A worm drive that turns a robot on a wet wall needs its grease kept at the mesh, 100 times a year. The worm, 23 mm over its thread, turns at up to 430 rpm between two bearing walls 66 apart, 16 above the floor that joins them, and is slid in endwise after this part is in place. Its wheel, 124.4 across and 10 thick, has its axis 70 away and its middle at the worm's height, and enters from the side; below the wheel another turning part reaches 52.3 from its axis, and a fixed ring 118 across rises 3.2 above the floor.

The space left between worm, wheel and walls is an odd shape and carries no load. Sintered PA12 makes it in one piece without a tool, and grease doesn't harm it.

The case is 65.8 long and is glued between the walls, which close its ends. A 26 mm bore runs right through, so the worm can slide in with 1.5 mm round its thread. The wall above it is 2 mm.

Towards the wheel the case opens into a slot with 0.6 mm of clearance. Two lips, 1.9 thick, reach over both faces of the rim. They overlap it by about 8 mm near the case's ends and by 4.3 mm at its middle, where the worm's bore cuts into them, so grease thrown off the teeth meets a narrow gap. They end 54 from the wheel's axis, 1.7 clear of the part that turns below it. The foot is cut back round the fixed ring.

CAD program (CadQuery, mm):

```python
"""Grease case. Sealed between the worm's bearing walls and packed with grease; its lips lie over both faces of the wheel's rim. Z is the wheel's axis, and the origin lies 86 below the floor between the walls; the worm runs along Y at x = -70, z = 102."""

import cadquery as cq

NIP = 0.2  # a clamped bearing stands so far proud of its seat, so that the cover bears on it
CUP_H, FOOT_T = 20, 8
LIFT_UP = 20
FOOT_TOP = CUP_H + FOOT_T
CHASSIS_Z, CHASSIS_T = FOOT_TOP + LIFT_UP, 6
FLOOR = CHASSIS_Z + CHASSIS_T
GUIDE_H = 16  # MGN15 rail and block
CARRIAGE_Z, CARRIAGE_T = FLOOR + GUIDE_H, 8
TABLE = CARRIAGE_Z + CARRIAGE_T
DECK_Z = 151
RING_D = 118
RING_Z = TABLE + NIP
RING_H = 11
WHEEL_Z = 97
MODULE = 1.5
TEETH = 80
WORM_D = 20
WHEEL_W = 10
WHEEL_D = 124.4
WHEEL_RIM_D = 104
WORM_X, WORM_Z = -(MODULE * TEETH + WORM_D) / 2, WHEEL_Z + WHEEL_W / 2
WORM_BLOCK_BASE = 8
WORM_SEAT = 33


def barrel(d, z0, z1):
    return cq.Workplane("XY", origin=(0, 0, z0)).circle(d / 2).extrude(z1 - z0)


WORM_TIP = WORM_D / 2 + MODULE
WORM_BLOCK_RELIEF = -WORM_X - RING_D / 2 - 1  # room for the bearing ring

half, floor, bore, gap = WORM_SEAT - 0.1, TABLE + WORM_BLOCK_BASE, WORM_TIP + 1.5, 0.6
back, top, corner_r = WORM_X - bore - 2, WORM_Z + bore + 2, 12
case = (
    cq.Workplane("XZ")
    .moveTo(back, floor)
    .lineTo(WORM_X + WORM_BLOCK_RELIEF, floor)
    .lineTo(WORM_X + bore + 2, WHEEL_Z - 2.5)
    .lineTo(-40, WHEEL_Z - 2.5)
    .lineTo(-40, WHEEL_Z + WHEEL_W + 2.5)
    .lineTo(WORM_X + bore + 2, WHEEL_Z + WHEEL_W + 2.5)
    .lineTo(WORM_X + 7, top)
    .lineTo(back + corner_r, top)
    .tangentArcPoint((back, top - corner_r), relative=False)
    .close()
    .moveTo(WORM_X, WORM_Z)
    .circle(bore)
    .extrude(half, both=True)
)
for d, z0, z1 in (
    (WHEEL_D + 2 * gap, WHEEL_Z - gap, WHEEL_Z + WHEEL_W + gap),
    (WHEEL_RIM_D + 4, floor, DECK_Z),
    (RING_D + 2 * gap, floor, RING_Z + RING_H + gap),
):
    case = case.cut(barrel(d, z0, z1))

result = case
```
